Shelf for the flight electronics of a crop drone, mounted over its power board. 200 a year.

In mm from the board's centre:
- four M3 pillars at (±50, ±50) hold the shelf 15 above the board;
- it carries a flight controller, 72 x 46, 90 g, at (0, -12), and a power module, 52 x 32, 45 g, at (0, 43), both on foam tape;
- four upright sockets on the board, 16 x 8 and 16 high, stand at (±51, ±37), the long side along x. Their plugs must go in and out from above with the shelf in place;
- the shelf lifts out through a round opening of 164;
- landings reach 3 g. The bay is dry, and live copper lies below: the bare screw heads of the board's two main terminals, at (-48, ±21), reach 11.25 above the board.

The terminals' live screw heads lie only 3.75 mm below, so the shelf must insulate. It carries only 135 g, about 4 N at 3 g. Phenolic laminate 2 mm thick is enough, routed from sheet.

The outline is a 120 mm square with 8 mm chamfers. The chamfers matter: a sharp corner would lie 85 mm from the centre and jam in the 164 mm opening. The cut ones lie at 79.4 mm, which leaves 2.6 mm.

The sockets are 1 mm taller than the pillars, so they reach up into the shelf's thickness. Each gets a notch 11 mm wide, open to the edge, with 1.5 mm on either side of the plug and 4 mm at its inner end for fingers and leads. The inside corners have 3.5 mm radii, which a 6 mm cutter leaves. Four 3.4 mm holes take the pillars' screws.

The model, in CadQuery:

```python
"""Deck."""

import cadquery as cq

CLEAR = {3: 3.4, 4: 4.5, 5: 5.5}
SMALL_CUTTER_R = 3.5
PDB_SIZE = 120
PDB_CORNER = 8
DECK_T = 2
PDB_SCREWS = [(x, y) for x in (-50, 50) for y in (-50, 50)]
AUX_SOCKETS, AUX_NOTCH = [(x, y) for x in (-51, 51) for y in (-37, 37)], (24, 11)

notches = (
    cq.Workplane("XY")
    .pushPoints(AUX_SOCKETS)
    .rect(*AUX_NOTCH)
    .extrude(DECK_T)
    .edges("|Z")
    .fillet(SMALL_CUTTER_R)
)

deck = (
    cq.Workplane("XY")
    .box(PDB_SIZE, PDB_SIZE, DECK_T, centered=(True, True, False))
    .edges("|Z")
    .chamfer(PDB_CORNER)
    .cut(notches)
    .faces(">Z")
    .workplane(origin=(0, 0, 0))
    .pushPoints(PDB_SCREWS)
    .hole(CLEAR[3])
)

result = deck
```
